Please design the plate that carries a two-iron soldering tool and bolts it to the robot. Take the plate's centre as datum, X lengthwise.

- Robot: four M4 screws from behind, on a 30 mm square about the centre.
- Guide rail on the front: 239 mm long, 9 mm wide, centred on X, twelve M3 screws at 20 mm pitch.
- Two end blocks, 10 mm wide, centred at X ±125, each held by M3 screws at Y ±15. Each has a key 9 mm wide and 0.8 mm deep on the centreline, and must line up with the rail.

Parts of the slides hang down behind Y = 28, so stay clear of that. Each iron may push with 10 N, 156 mm from the rail. The robot's axis is short of payload: keep the plate under 250 g. We need 200 a year.

The plate has to line up three things and stay light. It is milled from 6061-T6 and anodised, 260 × 44 × 8 mm. That reaches the outer faces of both end blocks, and its edge at Y = 22 stays 6 mm clear of the slides.

One groove, 9.05 mm wide and 1 mm deep, runs the whole length. Rail and end-block keys all sit in it, so a single cut sets their alignment and no dowels are needed. The groove is deeper than the 0.8 mm keys, so the blocks rest on the plate's face.

The M4 and M3 holes go straight through, which makes them easy to tap and clean. Under the rail 7 mm of metal remains for thread. Sixteen 9 mm holes in two rows take out another 22 g. The finished plate weighs 80 cm³ × 2.7 = about 215 g. The front edges are broken by 0.4 mm.

The part in CadQuery (millimetres):

```python
"""Base plate. Its origin is at the centre of the back face; the front, with the rail, looks to +Z."""

import cadquery as cq

EDGE = 0.4  # broken edges
RAIL_W = 9
RAIL_PITCH = 20
RAIL_L = 239
RAIL_GROOVE, RAIL_SINK = RAIL_W + 0.05, 1  # the groove lines up the rail and the end blocks' keys
BASE_L, BASE_W, BASE_T = 260, 44, 8
ROW = 15  # all holes but the rail's stand in two rows, 30 apart
WINDOW_D, WINDOW_X = 9, (30, 60, 80, 110)
BLOCK_W = 10
RAIL_Z = BASE_T - RAIL_SINK
BLOCK_X = (BASE_L - BLOCK_W) / 2


def four(x, y):
    return [(-x, -y), (x, -y), (x, y), (-x, y)]


def rail_holes(length):
    count = round(length / RAIL_PITCH)
    return [RAIL_PITCH * (k - (count - 1) / 2) for k in range(count)]


WINDOWS = [(x, y) for y in (-ROW, ROW) for x in sorted(s * w for w in WINDOW_X for s in (-1, 1))]
HOST_HOLES = four(ROW, ROW)  # the host robot's M4 on a 30 square
BLOCK_HOLES = four(BLOCK_X, ROW)
RAIL_HOLES = [(x, 0) for x in rail_holes(RAIL_L)]

front = cq.Workplane("XY", origin=(0, 0, BASE_T))

plate = (
    cq.Workplane("XY")
    .rect(BASE_L, BASE_W)
    .extrude(BASE_T)
    .edges("|Z")
    .fillet(1)
    .faces(">Z")
    .edges()
    .chamfer(EDGE)
    .copyWorkplane(front)
    .rect(BASE_L, RAIL_GROOVE)
    .cutBlind(-RAIL_SINK)
)
for places, d in ((WINDOWS, WINDOW_D), (HOST_HOLES, 4), (BLOCK_HOLES + RAIL_HOLES, 3)):
    plate = plate.copyWorkplane(front).pushPoints(places).hole(d)

result = plate
```
